The back half of a 152 g posable toy robot's body closes on the front half and clamps five ball joints. It also gives the toy weight. Datum: mid-plane x 0, seam y 0, soles z 0; sizes in mm.

- Neck ball 10.4 at z 60.8, loaded upward.
- Shoulder balls 8 at x ±15.7, z 56.1; their axes rise 13° outward.
- Hip balls 8 at x ±11.5, z 37.2, on 4.6 stems that swing 45° fore and aft and 6° sideways.
- A soft cup, 1.45 thick and squeezed to 1.2 behind the ball, backs each ball: below the neck's, inboard of the shoulders', above the hips'. The neck's has a pip of 2.2 x 1; the others have 3 wide gaps facing y.
- Front half: 4.2 bosses, 0.8 past the seam, at z 49.4 and 39.8, for 2 mm pan-head screws.
- Seam outline: chest 28 wide, waist 19. A band, 0.5 proud, continues from the front at z 44.9 to 48.2.
- Depth up to 13.
- 15 N sideways at a sole.
- 100,000 a year.

Weight and stiff seats point to zinc, and the volume pays for hot-chamber die casting. Everything opens along y, from a flat seam, with 2° of draft on most of the cores.

Each neck and shoulder seat is 0.1 larger in radius than its ball and set back, so the ball bears at the mouth. The mouths are 9.1 and 7.1, too small for the balls. The hips have flared slots, whose ends stop the legs.

The limbs' pockets back their soft cups without a gap. The neck's cup is backed only at its bottom, by a dish about 8 across in a rib; its sides stand free in the hollow. All five have about 0.1 at their open ends. A 2.4 stud stands in a finger gap at each limb and keeps the cup from turning; the neck's pip has its own hole.

Two 6.7 tubes take the front bosses in 4.4 sockets, which align the halves. The screw heads sit 2.6 from the seam in 4.5 recesses, below the surface. The inside is hollowed to keep the casting from being a lump, and the raised band carries the front's line round the back.

The model, in FreeCAD:

```python
"""Rear torso."""

import math
import FreeCAD as App
import Part
from FreeCAD import Vector

neck_z = 60.8
shoulder_x, shoulder_z = 15.7, 56.1
hip_x, hip_z = 11.5, 37.2
sides = (1, -1)  # left, right
mould_draft = 1
core_draft = 2  # inside the zinc castings
play = 0.1  # a side, between hard pieces that locate each other
snug = 0.05  # a side, round the pip of the neck's soft cup; also sets the gap at the cups' open ends
lead_in = 0.3
clear_d = 2.3
recess_d = 4.5
boss_d, tube_d = 4.2, 6.7
spigot_h = 0.8  # a boss enters the tube of the other half
neck_ball_d = 10.4
neck_mouth_d = 9.1
chest_rows = [(44.8, 8.6, 5.9, 2.2, 0), (45.1, 10.2, 7.3, 2.2, 0), (46.2, 11.5, 8.3, 2.3, 0), (48.3, 12.9, 9.4, 2.3, 0),
              (51.5, 13.8, 10.2, 2.4, 0), (55, 14.1, 10.5, 2.4, 0), (58.5, 14, 10.2, 2.4, 0.3), (61.3, 13.6, 9.6, 2.4, 0.9),
              (62.9, 12.7, 8.8, 2.4, 1.5), (63.5, 11, 7.6, 2.4, 1.5), (63.7, 7.5, 5.6, 2.3, 0.8), (63.9, 3, 3, 2, 0)]
waist_rows = [(42.5, 9.4, 6.6, 2.2, 0), (46.2, 9.4, 6.6, 2.2, 0)]
pelvis_rows = [(33.1, 1.5, 1.1, 2, 0), (33.7, 4.6, 3.2, 2, 0), (35.5, 7.4, 5.3, 2.1, 0), (38.5, 9.5, 6.8, 2.2, 0),
               (41.5, 10.4, 7.4, 2.2, 0), (43.2, 10.4, 7.4, 2.2, 0), (43.8, 9.9, 7, 2.2, 0), (44, 8.6, 5.9, 2.2, 0)]
torso_room_rows = [(34.4, 1.2, 1, 2, 0), (35.2, 3.9, 3, 2.2, 0), (38, 5.2, 5.1, 2.8, 0), (41.5, 5.2, 5.7, 3, 0),
                   (44.7, 7.8, 5.4, 2.3, 0), (47.8, 10.6, 7.3, 2.3, 0), (50.5, 11.4, 8.2, 2.4, 0), (55, 9.4, 8.6, 3.4, 0),
                   (58.5, 10, 8.4, 3.2, 0), (61.2, 10.8, 7.6, 2.6, 0.5), (62.1, 8, 6, 2.4, 0.6), (62.3, 3, 3, 2, 0)]
lobe_x, lobe_z, lobe_r, lobe_long, lobe_lean = 11.9, 37.2, 6.5, 7.1, 35
shoulder_boss_r, shoulder_boss_out, shoulder_boss_lean = 7, 3.1, 13
torso_blend, panel_proud = 1.2, 0.5
panel_sunk = 0.7
panel_bottom, panel_band = 44.9, 48.2
torso_screws, torso_screw_y = [(0, 49.4), (0, 39.8)], 2.6
ball_d, ball_mouth_d = 8, 7.1
liner_t = 1.2
finger_reach = 0.14
pip_d, pip_h, stud_d, seat_play = 2.2, 1, 2.4, 0.1
hip_swing = 45
hip_splay = 6
stem_d = 4.6


def sin(angle):
    return math.sin(math.radians(angle))


def cos(angle):
    return math.cos(math.radians(angle))


def tan(angle):
    return math.tan(math.radians(angle))


def leg_of(hypotenuse, other):
    return math.sqrt(hypotenuse ** 2 - other ** 2)


def placed(shape, placement):
    return shape.transformed(placement.toMatrix())


def pin(start, way, d, length, taper=mould_draft):
    """A round pin or hole, d across at start, that narrows on its way."""
    return Part.makeCone(d / 2, d / 2 - length * tan(taper), length, Vector(*start), Vector(*way))


def pin_y(at, d, y0, y1, taper=mould_draft):
    return pin((at[0], y0, at[1]), (0, y1 - y0, 0), d, abs(y1 - y0), taper)


def bar_y(at, w, h, y0, y1, taper=mould_draft):
    """A rib, pad or pocket, w by h at y0, that narrows on its way to y1."""
    x, z = at
    wires = []
    for y, less in ((y0, 0), (y1, abs(y1 - y0) * tan(taper))):
        a, b = w / 2 - less, h / 2 - less
        wires.append(Part.makePolygon([Vector(x - a, y, z - b), Vector(x + a, y, z - b), Vector(x + a, y, z + b),
                                       Vector(x - a, y, z + b), Vector(x - a, y, z - b)]))
    return Part.makeLoft(wires, True, True)


def turned(*points):
    """A body of revolution about Z through (radius, height) points."""
    outline = [Vector(r, 0, z) for r, z in points]
    face = Part.Face(Part.makePolygon(outline + outline[:1]))
    return face.revolve(Vector(0, 0, 0), Vector(0, 0, 1), 360)


def oval(z, a, b, n, rise):
    """A level section, a by b from its centre; n = 2 is an ellipse, more is fuller; its sides stand higher by rise."""
    points = []
    for angle in range(90, 450, 15):
        r = (abs(cos(angle)) ** n + abs(sin(angle)) ** n) ** (-1 / n)
        points.append(Vector(a * r * cos(angle), b * r * sin(angle), z + rise * (r * cos(angle)) ** 2))
    curve = Part.BSplineCurve()
    curve.interpolate(Points=points, PeriodicFlag=True, Parameters=[float(i) for i in range(25)])
    return Part.Wire([curve.toShape()])


def evenly(rows, step=1.2):
    """Rows at even steps, on curves that pass through the given ones and never overshoot them."""
    steps = [math.dist(a[:2], b[:2]) for a, b in zip(rows, rows[1:])]
    rates = [[(v - u) / h for u, v in zip(a, b)] for a, b, h in zip(rows, rows[1:], steps)]
    slopes = [rates[0], *([2 * p * q / (p + q) if p * q > 0 else 0 for p, q in zip(a, b)] for a, b in zip(rates, rates[1:])), rates[-1]]
    out, count = [], round(sum(steps) / step)
    for i in range(count + 1):
        s, k = i * sum(steps) / count, 0
        while k < len(steps) - 1 and s > steps[k]:
            s, k = s - steps[k], k + 1
        t, h = s / steps[k], steps[k]
        out.append([(1 + 2 * t) * (1 - t) ** 2 * a + t * (1 - t) ** 2 * h * p + t * t * (3 - 2 * t) * b + t * t * (t - 1) * h * q
                    for a, b, p, q in zip(rows[k], rows[k + 1], slopes[k], slopes[k + 1])])
    return out


def lofted(rows):
    wires = [oval(*row) for row in (evenly(rows) if len(rows) > 2 else rows)]
    return Part.makeLoft(wires, True, False, False, 8)


def grown(rows, by):
    """The rows of a surface that lies that far outside the given one."""
    out = []
    for k, (z, a, b, n, rise) in enumerate(rows):
        before, after = rows[max(k - 1, 0)], rows[min(k + 1, len(rows) - 1)]
        way = Vector(after[0] - before[0], (before[1] + before[2] - after[1] - after[2]) / 2, 0)
        way.normalize()
        out.append((z + way.y * by, a + way.x * by, b + way.x * by, n, rise))
    return out


def screw_tube(start, way, seat, length, taper=mould_draft):
    """The bore of a screw tube, from its mouth at the seam: seat for the other half's boss, clearance hole, recess for the head."""
    r, recess = boss_d / 2 + play, recess_d / 2
    hole = turned((0, -0.5), (r + lead_in / 2, -0.5), (r + lead_in / 2, 0), (r, lead_in), (r, spigot_h), (clear_d / 2, spigot_h),
                  (clear_d / 2, seat), (recess, seat), (recess + (length - seat) * tan(taper), length), (0, length))
    return placed(hole, App.Placement(Vector(*start), App.Rotation(Vector(0, 0, 1), Vector(*way))))


def liner_form(ball, grow=0.0):
    """The outside of a liner, or grown its pocket: a thimble over a ball at the origin, with its back toward +Z."""
    outer, rim = ball / 2 + liner_t, -finger_reach * ball - 4 * grow
    top, side = Vector(0, 0, outer), Vector(outer, 0, 0)
    arc = Part.Arc(top, Vector(outer * sin(45), 0, outer * cos(45)), side).toShape()
    lines = Part.makePolygon([side, Vector(outer + 0.02, 0, rim + 2 * grow), Vector(0, 0, rim), top])
    face = Part.Face(Part.Wire([arc] + lines.Edges))
    return face.revolve(Vector(0, 0, 0), Vector(0, 0, 1), 360)


def liner_pip(grow=0.0):
    outer, r = neck_ball_d / 2 + liner_t, pip_d / 2 + grow
    return turned((0, outer - 0.6), (r, outer - 0.6), (r - 0.1, outer + pip_h + grow - 0.05), (0, outer + pip_h + grow))


def ball_pocket():
    """The pocket of a ball liner; a stud on each casting stands between two fingers, and keeps it from turning."""
    pocket = placed(liner_form(ball_d, snug), seam_back)
    for s in sides:
        pocket = pocket.cut(pin_y((0, stud_d / 2), stud_d, s * (ball_d / 2 + 0.2), s * ball_d, -core_draft))
    return pocket


def seat_setback(ball, mouth_d):
    """How far a seat's centre lies behind its ball's: the ball bears at the mouth and is free elsewhere."""
    return leg_of(ball / 2 + seat_play, mouth_d / 2) - leg_of(ball / 2, mouth_d / 2)


def ball_seat(ball, mouth_d, reach):
    """The seat of a ball at the origin, with a mouth that flares toward +Z."""
    mouth = mouth_d / 2
    lip = leg_of(ball / 2, mouth)
    seat = Part.makeSphere(ball / 2 + seat_play).translated(Vector(0, 0, -seat_setback(ball, mouth_d)))
    return seat.fuse(turned((0, lip - 1), (mouth - tan(25), lip - 1), (mouth + (reach - lip) * tan(25), reach), (0, reach + 0.2)))


def hip_slot():
    """The front half of the slot that the leg swings in, about the hip ball's centre."""
    wires = []
    for depth in (0.4, 9):
        r = stem_d / 2 + 0.1 + depth * tan(hip_splay)
        run = depth * tan(hip_swing) + stem_d / 2 / cos(hip_swing) - r + 0.05
        back = r + (run + 1) * tan(core_draft)
        left, right = Vector(-r, -run, -depth), Vector(r, -run, -depth)
        lines = Part.makePolygon([left, Vector(-back, 1, -depth), Vector(back, 1, -depth), right])
        arc = Part.Arc(right, Vector(0, -run - r, -depth), left).toShape()
        wires.append(Part.Wire(lines.Edges + [arc]))
    return Part.makeLoft(wires, True, True)


def at_shoulder(side):
    """+Z points out along the shoulder boss."""
    return App.Placement(Vector(side * shoulder_x, 0, shoulder_z), App.Rotation(Vector(0, 1, 0), side * (90 - shoulder_boss_lean)))


def at_hip(side):
    return App.Placement(Vector(side * hip_x, 0, hip_z), App.Rotation())


at_neck = App.Placement(Vector(0, 0, neck_z), App.Rotation())
flipped = App.Placement(Vector(0, 0, 0), App.Rotation(Vector(0, 1, 0), 180))
seam_back = App.Placement(Vector(0, 0, 0), App.Rotation(Vector(0, 0, 1), 90))


def torso_seats():
    """The five ball seats with their mouths."""
    seats = [placed(ball_seat(neck_ball_d, neck_mouth_d, 6), at_neck * seam_back)]
    for s in (-1, 1):
        hip_seat = placed(Part.makeSphere(ball_d / 2 + seat_play), seam_back)
        seats += [placed(ball_seat(ball_d, ball_mouth_d, 5), at_shoulder(s) * seam_back),
                  hip_seat.translated(Vector(s * hip_x, 0, hip_z + seat_setback(ball_d, stem_d))),
                  placed(hip_slot(), at_hip(s))]
    return seats


def liner_pockets():
    neck_pocket = liner_form(neck_ball_d, snug).fuse(liner_pip(snug))
    pockets = [placed(neck_pocket, at_neck * flipped * seam_back)]
    for s in (-1, 1):
        pockets += [placed(ball_pocket(), place) for place in (at_shoulder(s) * flipped, at_hip(s))]
    return pockets


def hip_lobe():
    """An egg about Z."""
    top, bottom = Vector(0, 0, lobe_long), Vector(0, 0, -lobe_long)
    ellipse = Part.Ellipse(top, Vector(0, lobe_r, 0), Vector(0, 0, 0))
    arc = Part.ArcOfEllipse(ellipse, 0, math.pi).toShape()
    face = Part.Face(Part.Wire([arc, Part.LineSegment(bottom, top).toShape()]))
    return face.revolve(Vector(0, 0, 0), Vector(0, 0, 1), 360)


def shoulder_boss():
    rim_z = shoulder_boss_out - 0.3
    boss = turned((0, -6), (shoulder_boss_r + 0.3, -6), (shoulder_boss_r - 0.2, rim_z), (0, shoulder_boss_out + 0.2))
    boss = boss.makeFillet(1.8, [e for e in boss.Edges if abs(e.CenterOfMass.z - rim_z) < 0.01])
    return placed(boss, seam_back)


def blended(body, x0, x1):
    """The body with its joints between x0 and x1 from the middle rounded."""
    joints = [e for e in body.Edges
              if not e.Degenerated and isinstance(e.Curve, Part.BSplineCurve) and x0 < abs(e.CenterOfMass.x) < x1]
    return body.makeFillet(torso_blend, joints)


def torso_skin():
    """Chest with its shoulder bosses, waist, and pelvis with its hip lobes."""
    chest = lofted(chest_rows).fuse([placed(shoulder_boss(), at_shoulder(s)) for s in sides])
    chest = blended(chest, 5, shoulder_x)
    lobes = [placed(hip_lobe(), App.Placement(Vector(s * lobe_x, 0, lobe_z), App.Rotation(Vector(0, 1, 0), -s * lobe_lean)))
             for s in sides]
    pelvis = blended(lofted(pelvis_rows).fuse(lobes), 4, hip_x)
    return chest.fuse([pelvis, lofted(waist_rows)])


def chest_layer(by):
    """A surface that far outside the chest; a sunk one runs on down round the waist."""
    rows = grown(chest_rows, by)
    a, b, n = waist_rows[0][1] + 0.2 + by + panel_sunk, waist_rows[0][2] + 0.2 + by + panel_sunk, waist_rows[0][3]
    return lofted(rows if by > 0 else [(panel_bottom - 2, a, b, n, 0), (panel_bottom + 0.2, a + 0.05, b + 0.05, n, 0), *rows[2:]])


def torso_half():
    """The front half of the plain casting: skin, room, the rib behind the neck liner, and the seats."""
    half = torso_skin().common(Part.makeBox(60, 30, 60, Vector(-30, -30, 20)))
    room = lofted(torso_room_rows)
    room = room.cut(bar_y((0, neck_z - neck_ball_d / 2 - liner_t - 0.1), 30, 2.8, 1, -12, -core_draft))
    room = room.cut(bar_y((0, neck_z - 9), 4, 3, 1, -12, -core_draft))
    half = half.cut(room)
    for tool in torso_seats() + liner_pockets():
        half = half.cut(tool)
    return half


def torso_inside():
    """A body that ends inside the torso's wall; bosses are trimmed to it."""
    return lofted(grown(torso_room_rows, 0.4))


def make_rear_torso():
    panel = chest_layer(panel_proud).cut(chest_layer(-panel_sunk))
    panel = panel.common(bar_y((0, (panel_bottom + panel_band) / 2), 34, panel_band - panel_bottom, 0, -14))
    torso = torso_half().fuse(panel).removeSplitter()
    inside = torso_inside()
    for x, z in torso_screws:
        tube = pin_y((x, z), tube_d, 0, -12, -core_draft).common(inside)
        torso = torso.fuse(tube).removeSplitter()
        torso = torso.cut(screw_tube((x, 0, z), (0, -1, 0), torso_screw_y, 14, core_draft))
    return torso.mirror(Vector(0, 0, 0), Vector(0, 1, 0))


result = make_rear_torso()
Part.show(result)
```
